- Closes the back of a belt housing so that fingers and dirt stay out. It is removed whenever the belt is tensioned.
- Housing back: flat, 73 wide and 152 high, square corners. The opening is 64 wide and runs from 7.5 above the lower edge to 9.5 below the upper one.
- M3 threads, 8.5 deep, lie 30 either side of centre, 5 from the upper and lower edges.
- The nearest moving part is a pulley hub, 3.5 inside the back face.
- No load but a hand's push. Free space behind is 50 mm.
- 1,200 a year, indoors.

A flat sheet is enough, since nothing loads it and the housing's back is already flat. I laser cut it from 1.5 mm 5052, which needs no bends and no tool, then tumble and anodise it.

It covers the whole back, 73 x 152, and not just the opening. Its edges then finish level with the housing, and it rests on a rim 4.5 wide at the sides and wider above and below.

Four 3.4 holes match the M3 threads and leave 0.4 for misalignment. Button heads M3 x 8 put 6.5 mm of screw into the 8.5 deep threads, so they can't bottom. The inner face stays flat, which keeps the full 3.5 mm to the pulley.

The model, in CadQuery:

```python
"""Lid, lying on its inner face.

x runs across it from the middle, and y runs up it from 73.5 below its upper edge; the names below call these two y and z.
"""

import cadquery as cq

CLEARANCE = {3: 3.4, 4: 4.5, 5: 5.5, 6: 6.6}
TOP_Z = 73.5
BOX_W = 73
BOX_H = 152
LID_T = 1.5
BOX_Z0 = TOP_Z - BOX_H
LID_SCREW_Y = 30
LID_SCREW_Z = (-73.5, 68.5)
SIDES = (-1, 1)
LID_HOLES = [(s * LID_SCREW_Y, z) for z in LID_SCREW_Z for s in SIDES]


result = (
    cq.Workplane("XY")
    .center(0, BOX_Z0 + BOX_H / 2)
    .rect(BOX_W, BOX_H)
    .center(0, -(BOX_Z0 + BOX_H / 2))
    .pushPoints(LID_HOLES)
    .circle(CLEARANCE[3] / 2)
    .extrude(LID_T)
)
```
